An upright steel tube, 76 mm across with a 4 mm wall, carries a truck's screen and sensors. It is welded to a foot plate 12 mm thick that reaches 73 mm from the tube's axis to the front and back and 108 mm to the sides. People grab the mast and push with 400 N, about 900 mm above the foot, and every floor joint shakes it. The ring of weld at the tube's foot needs relief from that bending at three places round the tube. That comes to 600 pieces a year for an indoor truck.

The push gives 400 N x 0.9 m = 360 N m. The tube itself sees only 23 MPa, so the worry is fatigue in the weld at its foot. A rib that spreads the bending up the tube and out along the plate deals with that.

I make it 35 wide, which takes it from the tube's wall exactly to the foot's front or back edge. It is 85 high, somewhat more than the tube's diameter, and tapers so that it passes its load to the tube gradually. The ends are blunt, 3 mm at the top and 4 at the toe, because a sharp point would burn away under the arc.

A 5 mm chamfer at the inner corner clears the weld that already runs round the tube. Plate of 6 mm suits welding to a 4 mm wall. One laser-cut S235 shape serves all three places.

CAD program (build123d, mm):

```python
"""Mast gusset."""

import math
from functools import cache
from build123d import *

GUSSET = (35, 85, 6)


def path(points, close=True):
    """Edges through corners (x, y) or (x, y, edge): a positive edge is a radius, a negative one a chamfer."""
    spots, corners, edges = [Vector(p[0], p[1]) for p in points], [], []
    for k, p in enumerate(spots):
        size = points[k][2] if len(points[k]) > 2 else 0
        if not size:
            corners.append((p, p))
            continue
        u, v = (spots[k - 1] - p).normalized(), (spots[(k + 1) % len(spots)] - p).normalized()
        half = math.acos(u.dot(v)) / 2
        if size < 0:
            corners.append((p - u * size, p - v * size))
        else:
            corners.append((p + u * (size / math.tan(half)), p + (u + v).normalized() * (size / math.sin(half) - size), p + v * (size / math.tan(half))))
    for k, corner in enumerate(corners):
        if len(corner) == 3:
            edges.append(Edge.make_three_point_arc(*corner))
        elif (corner[0] - corner[1]).length > 1e-6:
            edges.append(Edge.make_line(*corner))
        end = corners[(k + 1) % len(corners)][0]
        if (close or k < len(corners) - 1) and (end - corner[-1]).length > 1e-6:
            edges.append(Edge.make_line(corner[-1], end))
    return edges


def face_of(edges):
    face = Face(Wire(edges))
    return face if face.normal_at().Z > 0 else -face


def outline(points):
    return face_of(path(points))


@cache
def make_mast_gusset():
    w, h, t = GUSSET
    with BuildPart() as p:
        extrude(outline([(0, 0, -5), (w, 0), (w, 4), (3, h), (0, h)]), t)
    return p.part


result = make_mast_gusset()
```
